One side wall of a wooden toy cube is a shape sorter: a toddler posts four blocks through it, each through its own opening only.

The blocks are 26 mm long:
- round, 35 mm across;
- square, 30 mm;
- triangle, 12.5 mm from centre to sides, points cut off 4 mm along each side;
- regular pentagon, 16 mm from centre to sides.

Their corners are rounded 1.2 mm. Allow for a clumsy aim, but keep a wrong block at least 1 mm a side too large.

The wall fits between end walls 120 mm apart. Above and below, it enters rail grooves 6.2 mm wide and 3.5 mm deep, whose floors are 121 mm apart, and it keeps the rails from turning. A child may hook a finger in an opening and pull with 90 N. 20,000 a year.

I rout this from 6 mm plywood, 119.2 x 120.2 mm. That leaves 0.8 mm each way for assembly, and 0.2 mm in the groove's width for glue. The edges stay bare where they are glued.

Each opening is its block's outline grown by 0.5 mm all round. More would help the aim but spoil the sorting: the 17.5 mm radius of the round block already meets the pentagon's flats at 16.5 mm, exactly 1 mm a side. Growing the outline also turns the blocks' 1.2 mm corners into 1.7 mm ones, which a 3 mm cutter can follow.

The openings stand in two rows of two, 52 mm apart, with the triangle 4 mm lower. This keeps at least 15 mm of wood between them for the 90 N pull. Their outer edges are rounded 1 mm, which eases fingers and guides the block in.

The model, in OpenSCAD:

```openscad
// Sorter panel.

$fn = 96;

CUBE = 150;
END_T = 15;
EDGE_R = 1;
RAIL = 18;
RAIL_L = CUBE - 2 * END_T;
EDGE_PLAY = 0.8;
// a side panel is glued into its two rails, so that they can't turn on their screws
SIDE_T = 6;
SIDE_GROOVE = 3.5;
SIDE_W = RAIL_L - EDGE_PLAY;
SIDE_H = CUBE - 2 * (RAIL - SIDE_GROOVE) - EDGE_PLAY;
BLOCK_PLAY = 0.5;
OPENING_AT = 26;
BLOCK_R = 1.2;
BEVEL = 4; // takes the points off the triangle
// sides, radius to the flats, place on the panel; a wrong block is 1 mm a side or more too large, any way round
SHAPES = [
    [0, 17.5, [OPENING_AT, -OPENING_AT]],         // round
    [4, 15, [-OPENING_AT, -OPENING_AT]],          // square
    [3, 12.5, [-OPENING_AT, OPENING_AT - BEVEL]], // triangle
    [5, 16, [OPENING_AT, OPENING_AT]],            // pentagon
];

RIM_STEPS = 16;
eps = 0.01;

// hulls a copy of the children at the centre of each corner's rounding
module hull_corners(sides, radius, corner_r) {
    corners = max(sides, 1);
    tip = sides == 0 ? 0 : (radius - corner_r) / cos(180 / sides);
    // the play also widens the opening across its bevels
    bevel = BEVEL + BLOCK_PLAY / cos(30);
    reach = sides == 3 ? 2 * radius - bevel * cos(30) - corner_r : tip;
    half_bevel = (tip - reach) * tan(30);

    hull()
        for (i = [0 : corners - 1], y = sides == 3 ? [-half_bevel, half_bevel] : [0])
            rotate((i + 0.5) * 360 / corners - 90)
                translate([reach, y, 0])
                    children();
}

module opening(sides, flat_radius) {
    radius = flat_radius + BLOCK_PLAY;
    corner_r = sides == 0 ? radius : BLOCK_R + BLOCK_PLAY;

    translate([0, 0, -eps])
        hull_corners(sides, radius, corner_r)
            cylinder(r = corner_r, h = SIDE_T - EDGE_R + 2 * eps);

    // the rounded rim, flaring towards the top face
    for (i = [0 : RIM_STEPS - 1]) {
        a1 = 90 * i / RIM_STEPS;
        a2 = 90 * (i + 1) / RIM_STEPS;
        r1 = corner_r + EDGE_R * (1 - cos(a1));
        r2 = corner_r + EDGE_R * (1 - cos(a2));
        h = EDGE_R * (sin(a2) - sin(a1));

        translate([0, 0, SIDE_T - EDGE_R + EDGE_R * sin(a1)])
            hull_corners(sides, radius, corner_r) {
                cylinder(r1 = r1, r2 = r2, h = h);
                translate([0, 0, h])
                    cylinder(r = r2, h = eps);
            }
    }
}

difference() {
    translate([-SIDE_W / 2, -SIDE_H / 2, 0])
        cube([SIDE_W, SIDE_H, SIDE_T]);

    for (shape = SHAPES)
        translate(shape[2])
            opening(shape[0], shape[1]);
}
```
